A hinge pin comes out through the ear of a child's prosthetic hand, and something must keep the ear on it. All distances count from the ear's outer face and the pin's axis.

- The ear is round there, 8 mm in radius, and turns against this part.
- The pin is 7 mm across, with a flat 2.7 mm from its axis. A 0.6 mm slit, starting 0.8 mm from the axis, frees a springy leg 1.0 mm thick and 2.1 mm high above the axis. Toward the pin's end the slit widens to 1.2 mm, which gives the barb room to bend in.
- The leg's barb reaches 3.1 mm from the axis. Its square shoulder lies 4.2 mm out, and the pin ends at 5.4 mm.
- It must stay on under a 70 N pull and offer a child nothing to pick at.
- Indoor and outdoor wear, up to 40 °C.
- 60 a year.

The pin already has a barb, so the part becomes a snap-on disc with a ledge for it. The ledge edge lies 2.45 mm from the axis, and the barb overlaps it by 0.65 mm. The hole follows the pin's core with 0.15 mm of play, so the disc can't turn on the pin.

A barb this small won't hold 70 N by itself. The core touches the hole along about 13.7 mm of outline over 3.7 mm of depth, which is 50 mm² for a spot of gel glue: 100 N at 2 MPa, to be proved by a pull.

With a 0.2 mm gap to the ear, a thickness of 5.2 mm ends flush with the pin. The barb sits in a recess 7.6 mm across and 1.5 mm deep. The disc is 14 mm across, within the ear's outline, and its outer edge is rounded to 1.5 mm. It is printed solid in PLA with the rubbing face on the bed, where the print is smoothest.

CAD program (CadQuery, mm):

```python
"""Wrist cap. Z points outward from its rubbing face, which lies 0.2 mm outside the ear's face; the barb's ledge is at +X."""

import cadquery as cq

DIGIT_LEG = (0.8, 8.6, 0.8)  # thick at the barb, long, axis to its top
DIGIT_PIN = (5, 1.9, 0.4, 2.1, DIGIT_LEG)  # across, axis to the flat, axis to the slit, length of its keyed seat
PIN_SEAT_PLAY = 0.3
SLIT_W = 0.6
LEG_PLAY = 0.05
BARB_LENGTH = 1.2
END_PLAY = 0.3
LEAD_IN = 0.3
CAP_D = 14
CAP_T = 5.2
CAP_EDGE_R = 1.5
CAP_RECESS_D = 7.6
CAP_RECESS = BARB_LENGTH + END_PLAY
WRIST_LEG = (1, 9, 2.1)
WRIST_PIN = (7, 2.7, 0.8, CAP_T - CAP_RECESS, WRIST_LEG)


def keyed_hole(grip, pin=DIGIT_PIN):
    """A snap pin's hole along Z. Its last stretch fits the core all round, and leaves a ledge for the barb."""
    d, flat, core, catch_t, (leg_t, _, leg_top) = pin
    play = PIN_SEAT_PLAY / 2
    ledge = core + SLIT_W + leg_t + LEG_PLAY
    hole = (
        cq.Workplane("XZ")
        .polyline([(0, 0), (d / 2 + play + LEAD_IN, 0), (d / 2 + play, LEAD_IN), (d / 2 + play, grip), (0, grip)])
        .close()
        .revolve(360, (0, 0), (0, 1))
    )
    catch = (
        cq.Workplane("XY", origin=(0, 0, grip - catch_t))
        .circle(2 * d)
        .polyline([(-d, -flat - play), (ledge, -flat - play), (ledge, leg_top + 2 * play), (core + play, leg_top + 2 * play),
                   (core + play, d), (-d, d)])
        .close()
        .extrude(catch_t)
        .faces("<Z").edges("%LINE").chamfer(LEAD_IN)
    )
    return hole.cut(catch)


grip = CAP_T - CAP_RECESS
cap = (
    cq.Workplane("XY")
    .circle(CAP_D / 2)
    .extrude(CAP_T)
    .faces(">Z").edges().fillet(CAP_EDGE_R)
    .faces("<Z").edges().chamfer(LEAD_IN)
    .cut(keyed_hole(grip, WRIST_PIN))
    .cut(cq.Workplane("XY", origin=(0, 0, grip)).circle(CAP_RECESS_D / 2).extrude(CAP_RECESS))
)

result = cap
```
